On each side of a robot's ball collector a 3 mm arm swings 30 degrees upward about a pivot. This guard lies on the arm's outer face, shields its bearings from balls and other robots, and carries one end of a 60 g bar across the very front. From the pivot, forward and down: the bar's end, with an M4 thread, is at 105.5/11 and flush with the arm's face; the roller's shaft, with spacers of 15 mm turning on it, passes at 76.8/10.1; a round stud of 8 mm, screwed in tight against the arm's face once the guard is on, stands at 45/4, and widens to a 10 mm hexagon 6 mm out from that face; the arm has an M4 nut at 19.5/2. At the pivot a 9 mm washer turns. A fixed nut, 8 mm across, sits at 15.5/20 and must stay clear throughout the swing. The roller's own load goes into the arm. Two guards a year.

This is a cover with a light bar on its end, so a flat PETG print of 6 mm is enough, and it just fills the room under the stud's hexagon. A print that comes out thicker must be sanded down to 6 mm there, or the stud tightens on plastic instead of the arm and works loose. It prints lying down without supports, and the layers run along its length, the way the bar's weight bends it.

Three points hold it. The 8 mm stud passes through an 8.3 mm hole and locates it, an M4 screw fixes it to the arm's nut, and another M4 ties the bar to its nose.

Both shafts get a 17 mm opening, which leaves 1 mm round the turning spacers. At the roller this leaves only about 3.5 mm of material above and below the hole, acceptable because the roller's load does not pass through the guard. The bar's does, but half its weight is only 0.3 N, and even a knock of 300 N straight back on one end puts about 7 MPa on the 42 mm² of the two strips, where PETG printed this way bears some 40.

The outline follows the arm from behind the pivot to a rounded nose of 13 mm at the bar. Its lower edge stays some 3.5 mm above the fixed nut at rest. The corners are rounded to 1.2 mm.

The model, in build123d:

```python
"""Arm guard. x runs to the rear and y up; the pivot is at (47.5, 155)."""

import math
from build123d import *

def polar(radius, angle, centre=(0, 0)):
    return centre[0] + radius * math.cos(math.radians(angle)), centre[1] + radius * math.sin(math.radians(angle))


M5 = 5
M4_CLEAR = 4.5
FRONT = -2
SLOPE_FOOT = (FRONT, 143)
PIVOT = (47.5, 155)
ARM_REACH = 77.5
ARM_DROOP = 7.5
FRONT_ROLLER = polar(ARM_REACH, 180 + ARM_DROOP, PIVOT)
GUARD_T = 6
CROSS_BAR_Y = 2.5
CROSS_BAR = (CROSS_BAR_Y, SLOPE_FOOT[1] + CROSS_BAR_Y - FRONT + M5 / math.sqrt(2))  # place of the 8 mm stud
STUD_NECK = 8
TIE_BAR, GUARD_SCREW = (-58, 144), (28, 153)
GUARD_NOSE = 13
GUARD_BORE = 17
GUARD_OUTLINE = [polar(GUARD_NOSE / 2, -100, TIE_BAR), (-48, 135), (-24, 132), (8, 139), (34, 143), (52, 142), (61, 150), (61, 162), (50, 169), (30, 160),
                 (8, 157), (6, 161), (-3, 160), (-13, 156), (-32, 157), polar(GUARD_NOSE / 2, 105, TIE_BAR)]


def holes(points, d):
    with Locations(*points):
        Circle(d / 2, mode=Mode.SUBTRACT)


with BuildPart() as guard:
    with BuildSketch():
        Polygon(*GUARD_OUTLINE, align=None)
        fillet(vertices().filter_by(lambda v: v.X > TIE_BAR[0]), 1.2)
        with Locations(TIE_BAR):
            Circle(GUARD_NOSE / 2)
        holes([PIVOT, FRONT_ROLLER], GUARD_BORE)
        holes([TIE_BAR, GUARD_SCREW], M4_CLEAR)
        holes([CROSS_BAR], STUD_NECK + 0.3)
    extrude(amount=GUARD_T)

result = guard.part
```
